- End stop for a sliding stage: it holds the rubber buffer that the stage runs against.
- Datum: the base plate's top, directly under the buffer's seat. x points to the stage, z up.
- Buffer: 12 mm diameter, with an M4 stud 8 mm long. Its axis is at z = 56.2 and it faces +x.
- Base plate: 10 mm thick, with countersunk M5 screws from below at x = -9 and x = -35.
- Load: the drive can push 400 N into the buffer; the stage arrives at up to 200 mm/s.
- A fixed sheet lies above, its underside at z = 65.
- One at each end of the travel: 100 a year.

400 N at 56 mm makes 22.5 N m at the foot. The post tips about its rear edge, so the foot is 44 mm long and, with its corner rounded by 2 mm, the front screw has a lever of 33 mm. That screw then takes about 0.7 kN, which is little for an M5.

The post is cut from 12 mm 6061 plate. This thickness matches the buffer and leaves 3.5 mm beside each M5 thread in the foot. Bending at the foot is only 22,500 / (12 x 44² / 6) = 6 MPa. A bent sheet bracket would be lighter, but would spring and shift the stop.

The back slopes from the full 44 mm at z = 20 to 18 mm at the top, because the lever shortens toward the buffer. At 63 mm high the post clears the sheet above by 2 mm. Laser cutting gives the outline; the three threads are drilled and tapped.

The part in CadQuery (millimetres):

```python
"""Stop post. The origin is the middle of the foot; the brief's datum, under the buffer's seat, is at x = 22 here."""

import math
import cadquery as cq

SIDES = (1, -1)  # right, left

PITCH = {3: 0.5, 4: 0.7, 5: 0.8, 6: 1, 8: 1.25, 10: 1.5, 12: 1.75, 22: 1}
HTD5 = (5, 0.57, 1.1, 3.1, 2.2)


def pitch_radius(belt, teeth):
    return belt[0] * teeth / (2 * math.pi)


PLATE_Z = -78
PLATE_T = 10
PLATE_TOP = PLATE_Z + PLATE_T
REACH_Z = -36
REACH_TEETH = 24
REACH_R = pitch_radius(HTD5, REACH_TEETH)
REACH_BACK = REACH_Z + REACH_R + HTD5[2]
REACH_BUFFER = (12, 10, 4, 8)
STOP_POST = (44, 12, 63)
STOP_POST_PITCH = 26
DRAG_T = 8


def tapped(thread, points, plane, depth):
    """Blind tapped holes: the thread at its major diameter, and the tap drill three pitches deeper."""
    drill = round(thread - PITCH[thread] + 0.01, 1)
    threads = cq.Workplane(plane).pushPoints(points).circle(thread / 2).extrude(depth)
    drills = cq.Workplane(plane).pushPoints(points).circle(drill / 2).extrude(depth + 3 * PITCH[thread])
    return threads.union(drills)


DRAG_Z = REACH_BACK + DRAG_T / 2

length, thickness, height = STOP_POST
foot = cq.Plane.XY()
buffer_seat = cq.Plane(origin=(length / 2, 0, DRAG_Z - PLATE_TOP), xDir=(0, 0, 1), normal=(-1, 0, 0))

post = (
    cq.Workplane("XZ")
    .polyline([(-length / 2, 0), (length / 2, 0), (length / 2, height), (length / 2 - 18, height), (-length / 2, 20)])
    .close()
    .extrude(thickness / 2, both=True)
    .edges("|Y")
    .fillet(2)
    .cut(tapped(5, [(side * STOP_POST_PITCH / 2, 0) for side in SIDES], foot, 12))
    .cut(tapped(REACH_BUFFER[2], [(0, 0)], buffer_seat, 10))
)

result = post
```
